- Guides an 8.3 mm steel safety rope into the top of a lock housing, and takes the rubbing of a rope that runs through at 10 m/min.
- The housing wall is 3 mm thick. It is split into two halves that close round the part, and together they leave a 20 mm hole on the rope's axis.
- Below, on the same axis, the open jaws pass 9.6 mm. The rope should touch this part before it touches their teeth.
- When the jaws grip, they pull the rope about 5 mm sideways.
- Measured from the wall's outer face, a jaw comes up to 6.2 mm inside. The steel plates of the jaws' links, which start 7.5 mm to either side of the rope's axis, come up to 5.5 mm.
- Outdoors, rain and mortar dust.
- 3,000 a year.

The split wall can hold this part without any fastener. I turn a groove 3.4 mm wide and 19.8 mm across, and the two halves close into it. Outside, a 36 mm collar covers the hole; inside, a 25 mm flange only 1.5 mm thick ends 4.9 mm below the wall's outer face when the collar rests on it, 0.6 mm short of the link plates and 1.3 mm short of the jaw.

The bore is one curve, from 17 mm at each mouth to a 9.5 mm throat. The throat leaves the rope 1.2 mm and is slightly tighter than the jaws' channel, so the rubbing falls mainly here. The bell at the lower end gives the rope a round edge to bend over when the jaws pull it aside. Outside, the head tapers from 36 to 19 mm.

C45 turned from bar suits the shape, and hardening to 45 HRC resists the rope's wear. It is tumbled, zinc plated against rain, and baked after plating because it is hard.

The model, in FreeCAD:

```python
"""Inlet bush."""

import FreeCAD as App
import Part
from FreeCAD import Vector

PLAY = 0.2
LOOSE = 0.4
WALL = 3
GUIDE_BORE, MOUTH_D = 9.5, 17  # the throat lies on the open jaws' axis and keeps the 8.3 mm rope off their teeth
INLET_D, INLET_TOP_D, INLET_LAND, INLET_H = 36, 19, 2, 9.5
NECK_D, FLANGE_D, FLANGE_T = 20, 25, 1.5


def guide(*outside):
    """A rope guide, from (radius, z) corners downward; its bore is one curve from mouth to mouth."""
    top, bottom = outside[0][1], outside[-1][1]
    corners = [(MOUTH_D / 2, top), *outside, (MOUTH_D / 2, bottom)]
    points = [Vector(r, 0, z) for r, z in corners]
    throat = Vector(GUIDE_BORE / 2, 0, (top + bottom) / 2)
    bore = Part.Arc(points[-1], throat, points[0]).toShape()
    profile = Part.Wire(Part.makePolygon(points).Edges + [bore])
    return Part.Face(profile).revolve(Vector(0, 0, 0), Vector(0, 0, 1), 360)


neck, under = (NECK_D - PLAY) / 2, -WALL - LOOSE

result = guide((INLET_TOP_D / 2, INLET_H), (INLET_D / 2, INLET_LAND), (INLET_D / 2, 0), (neck, 0), (neck, under),
               (FLANGE_D / 2, under), (FLANGE_D / 2, under - FLANGE_T))
Part.show(result)
```
